Each load lock is a vertical bore of 410 mm with a ledge halfway, open to 340 mm inside. Your part closes it, so that the lock above and the lock below can be pumped and vented separately. Full atmosphere may stand on either side. There are two per module, 120 a year.

It is also the upper lock's floor. A 300 mm wafer rests there on three bought ceramic pins, which stand 14 mm proud on M4 studs. The wafer's underside must lie 36 mm above the ledge. Robot hands up to 120 mm wide come in under the wafer from front and rear, through slots whose lower edge is 24 mm above the ledge.

The ledge has six M6 threads, evenly spaced on a 386 mm circle, two of them on the line from front to rear. The part is fitted from above and must come out again for cleaning, though nobody can get a grip in the bore.

Pressure from either side means the plate has to be both seated and held down. From above, the air presses it on the ledge. From below, 0.1013 N/mm² inside the 352 mm seal lifts it with 9.9 kN, and six M6 screws take 1.6 kN each.

It is milled from 6061-T6, 409 mm across and 22 thick. That puts its top 2 mm below the slots, and with the 14 mm pins the wafer lies at 36. Bending stays under 20 MPa and the middle moves less than 0.2 mm, so the wafer's height hardly changes.

The O-ring's groove is underneath, between the ledge's edge and the screws. The pins' M4 threads lie on a 130 mm radius at 180° and ±35°. Seen from the front, the nearest stands 106 mm off the middle, well outside a hand's 60.

Two M8 threads take eye bolts, to lift its 7 kg out. An M8 eye bolt's ring is 36 mm across and needs 18 mm to turn, so on the screws' circle, only 12 mm from the bore's wall, it couldn't be screwed in. Both threads therefore lie on the pins' 130 mm radius, at 90° and 270°, 75 mm from the wall and 120 mm from the nearest pin. Eye bolts left there would stand in the way of hands and wafer, so they come out again before the robot runs. A shallow ring channel runs just outside the wafer's edge.

The part in OpenSCAD (millimetres):

```openscad
// Centre plate.

$fn = 96;
FN_LARGE = 360;  // for the large diameters
eps = 0.01;

LOCK_BORE = 410;
CENTRE_T = 22;
CENTRE_SEAL = 352;
CENTRE_CIRCLE = 193;
PIN_R = 130;
PIN_ANGLES = [180, 35, -35];
CLEAR_M6 = 6.6;
COUNTERBORE_M6 = 11;

SEAL_CORD = 3;
GROOVE_W = 4;
GROOVE_DEPTH = 2.3;


module polar(radius, angles) {
    for (a = angles)
        rotate([0, 0, a])
            translate([radius, 0, 0])
                children();
}

module circle_of(count, radius, start = 0) {
    polar(radius, [for (k = [0 : count - 1]) start + 360 * k / count])
        children();
}

module ring(d, bore) {
    difference() {
        circle(d = d, $fn = FN_LARGE);
        circle(d = bore, $fn = FN_LARGE);
    }
}

// A hole sunk from the top face.
module hole(d, depth) {
    translate([0, 0, CENTRE_T - depth])
        cylinder(d = d, h = depth + eps);
}

module counterbored(d, head_d, sunk) {
    hole(d, CENTRE_T + eps);
    hole(head_d, sunk);
}

// The groove of an O-ring in the underside, given by its middle line.
module groove(d, width, depth) {
    translate([0, 0, -eps])
        linear_extrude(depth + eps)
            ring(d + width, d - width);
}


difference() {
    cylinder(d = LOCK_BORE - 1, h = CENTRE_T, $fn = FN_LARGE);

    // ring channel round the wafer's edge
    translate([0, 0, CENTRE_T - 8])
        linear_extrude(8 + eps)
            ring(356, 312);

    groove(CENTRE_SEAL, GROOVE_W, GROOVE_DEPTH);

    circle_of(6, CENTRE_CIRCLE, 30)
        counterbored(CLEAR_M6, COUNTERBORE_M6, 6.5);

    // Metric coarse threads, at their major diameter.
    polar(PIN_R, PIN_ANGLES)
        hole(4, 10);

    // for two eye bolts, to lift it out; their rings turn clear of wall and pins
    circle_of(2, PIN_R, 90)
        hole(8, 16);
}
```
